- Main plate of a rocker that carries a vehicle's drive wheel ahead of its pivot and a castor behind; one each side, 400 a year.
- Datum: pivot axis, x forward, z up. The floor is at z = -58.
- Pivot hub: a 36 mm tube at the origin, welded in.
- Hub gearbox at (83, 67): 100 mm spigot, 160 mm flange, six M8 on a 145 mm circle.
- Castor mount: a 12 mm plate welded to the inner face, x = -275 to -185, z = 42 to 54.
- A bulkhead's front face is at x = -50; the rocker passes through its opening, which ends at z = 66. Behind it a platform's underside is at z = 70.
- Swing: at least 2.3° each way, with stops on these two.
- Loads: 2.8 kN up at the wheel, its middle 46 mm outside the gearbox's mounting face; 1.1 kN at the castor, up to 258 mm behind the pivot and, as it swivels, up to 79 mm inside the plate's inner face.

The wheel stands outside the plate, so its load twists the plate as well as bending it: 2.8 kN × 52 mm to the plate's middle is 146 N m. This calls for thickness, and I take 12 mm S235, laser-cut.

The outline provides both stops. The tail's top edge, at z = 58, meets the platform at 2.5°. A heel 46 mm behind the pivot, at z = 92, meets the bulkhead at 2.5° the other way. No extra stop parts are needed.

The tail is 32 mm deep, which covers the castor mount's weld. Just ahead of the mount the castor's lever is 78 mm, and the bending stress is 86 N m/(12 × 32²/6 mm³) = 42 MPa. The castor also twists the tail, as it stands up to 85 mm inside the plate's middle: 1.1 kN × 85 mm is 94 N m, and the shear is 94 N m/(0.26 × 32 × 12² mm³) = 78 MPa. Together they come to at most √(42² + 3 × 78²) = 141 MPa, against a yield point of 235 MPa.

Around the gearbox the plate is a disc of 85 mm radius, which leaves 8.5 mm outside the M8 threads. The 100 mm bore and the threads are finished after welding, and the outer face under the gearbox's flange is skimmed square to the pivot hub's bore, so that heat can't tilt the wheel.

The model, in build123d:

```python
"""Rocker plate, drawn in the vehicle's place: x counts forward from the vehicle's middle and y up from the floor, so the pivot is at (-280, 58). z runs through the plate's thickness."""

import math
from build123d import *

AXLE_X, AXLE_Z = -197, 125
BULKHEAD_X = 330  # from the vehicle's middle back to the bulkhead's front face
PLATFORM_Z = 128
ROCKER_X = -280
ROCKER_Z = 58
ROCKER_T = 12
ROCK = 2.5
ROCKER_R, ROCKER_BOSS, ROCKER_TAIL, ROCKER_KNEE, HEEL_Z, ROCKER_FILLET = 85, 28, -555, (-460, 84), 150, 8
ROCK_SIN, ROCK_COS = math.sin(math.radians(ROCK)), math.cos(math.radians(ROCK))
ROCKER_TOP = ROCKER_Z + (PLATFORM_Z - ROCKER_Z - (ROCKER_X - ROCKER_TAIL) * ROCK_SIN) / ROCK_COS  # the tail stops on the platform
HEEL_X = ROCKER_X - (ROCKER_X + BULKHEAD_X - (HEEL_Z - ROCKER_Z) * ROCK_SIN) / ROCK_COS  # the heel stops on the bulkhead
GEARBOX_SPIGOT = 100
GEARBOX_CIRCLE = 145
HUB_D = 36
BREAK = 0.5  # lead-in chamfer


def ring_of(circle, count, start):
    return [(circle / 2 * math.cos(a := math.radians(start + 360 * k / count)), circle / 2 * math.sin(a)) for k in range(count)]


def shifted(points, by):
    return [(x + by[0], y + by[1]) for x, y in points]


GEARBOX_SCREWS = ring_of(GEARBOX_CIRCLE, 6, 30)


def holes(d, points):
    with Locations(*points):
        Circle(d / 2, mode=Mode.SUBTRACT)


def rocker_outline():  # x and y are the vehicle's x and z
    axle = (AXLE_X, AXLE_Z)
    with BuildSketch() as outline:
        Polygon((ROCKER_TAIL, ROCKER_TOP), (ROCKER_TAIL, ROCKER_KNEE[1]), ROCKER_KNEE, (ROCKER_X, ROCKER_Z - ROCKER_BOSS), (AXLE_X, AXLE_Z - ROCKER_R),
                (AXLE_X, HEEL_Z), (HEEL_X, HEEL_Z), (HEEL_X, ROCKER_TOP), align=None)
        with Locations(axle):
            Circle(ROCKER_R)
        fillet(outline.vertices().sort_by_distance((HEEL_X, ROCKER_TOP))[0], ROCKER_FILLET / 2)
        holes(GEARBOX_SPIGOT, [axle])
        holes(8, shifted(GEARBOX_SCREWS, axle))
        holes(HUB_D + 0.2, [(ROCKER_X, ROCKER_Z)])
    return outline.sketch


with BuildPart() as plate:
    extrude(rocker_outline(), ROCKER_T)
    chamfer([e for e in plate.edges().filter_by(GeomType.CIRCLE) if abs(e.radius - GEARBOX_SPIGOT / 2) < 0.01], BREAK)

result = plate.part
```
